In a 12 inch face cutter, each blade lies in a slot 20 mm wide. Between the slot's floor and the blade's back there is a gap of nominally 2.8 mm, and this part fills it. The toolsetter grinds it thinner, or fits a thicker one, to move that blade radially by hundredths of a millimetre.

Measured from the cutter body's front face, the blade's foot is 65 mm deep, and one M10 screw passes through blade and part 28 mm deep, on the slot's middle line. The screw clamps with about 30 kN; the cut can add 5 kN. It works in cutting oil. Each cutter takes 16, which makes 480 a year.

Thickness is the only size that matters here, since it moves the blade one to one. So the outline can be cheap and the faces must be good: laser cut from 3.04 mm C45 sheet, hardened, then ground on both faces to 2.8 mm.

It is 65 mm long, the full seat of the blade, so the blade can't rock. At 19.4 mm wide it drops into the 20 mm slot with 0.3 mm free on each side and never locates there. The corners have 1 mm radii.

The 11 mm hole clears the M10 screw. The face left is 19.4 x 65 - 95 = 1166 mm², so 35 kN presses it with 30 MPa. That is far below what hardened C45 bears, and the ground thickness stays.

The part in build123d (millimetres):

```python
"""Blade parallel, lying flat: z = 0 is the face on the slot's floor, and y runs along the slot toward the blade's tip, with the cutter body's front face at y = -40."""

from collections import namedtuple
from functools import cache
from build123d import *

CUT = Mode.SUBTRACT
LOW = (Align.CENTER, Align.CENTER, Align.MIN)
RIGHT = (1, 0, 0)
Screws = namedtuple("Screws", "d length grip places")  # a place is the seat of a head, its z toward the head; the thread begins grip below it


def facing(at, way, across=None):
    """A frame whose z looks along way; on an upright face its y points up."""
    across = across or (RIGHT if abs(way[2]) > 0.9 else (-way[1], way[0], 0))
    return Plane(at, across, way).location


def both(half, about=0):
    return about - half, about + half


def moved(frame, screws):
    return screws._replace(places=[frame * place for place in screws.places])


CLEAR = {4: 4.5, 5: 5.5, 6: 6.6, 8: 9, 10: 11, 12: 13.5, 16: 17.5, 20: 22, 24: 26}
CUTTER_FLANGE = (-135, -110)
CUTTER_BODY = (CUTTER_FLANGE[1], -40)
BLADE_WIDTH = 20
BLADE_DEPTH = 22
BLADE_FOOT = -105
PARALLEL = 2.8
PARALLEL_AT = facing((-BLADE_DEPTH / 2 - PARALLEL, 0, 0), RIGHT)
BLADE_SCREW = Screws(10, 40, BLADE_DEPTH + PARALLEL, [facing((BLADE_DEPTH / 2, 0, -68), RIGHT)])


def block(x, y, z, mode=Mode.ADD, r=0, along=Axis.Z):
    """A box between limits, its edges along one axis rounded."""
    box = Solid.make_box(abs(x[1] - x[0]), abs(y[1] - y[0]), abs(z[1] - z[0]), Plane((min(x), min(y), min(z))))
    add(box.fillet(r, box.edges().filter_by(along)) if r else box, mode=mode)


def rod(d, z, mode=Mode.ADD, at=(Pos(),)):
    """A cylinder between two heights, at each of the places."""
    with Locations(*[place * Pos(0, 0, min(z)) for place in at]):
        Cylinder(d / 2, abs(z[1] - z[0]), align=LOW, mode=mode)


@cache
def make_blade_parallel(thickness=PARALLEL):
    with BuildPart() as parallel:
        block(both(BLADE_WIDTH / 2 - 0.3), (BLADE_FOOT, CUTTER_BODY[1]), (0, thickness), r=1)
        rod(CLEAR[BLADE_SCREW.d], (-BLADE_SCREW.grip, 0), CUT, moved(PARALLEL_AT.inverse(), BLADE_SCREW).places)
    return parallel.part


result = make_blade_parallel()
```
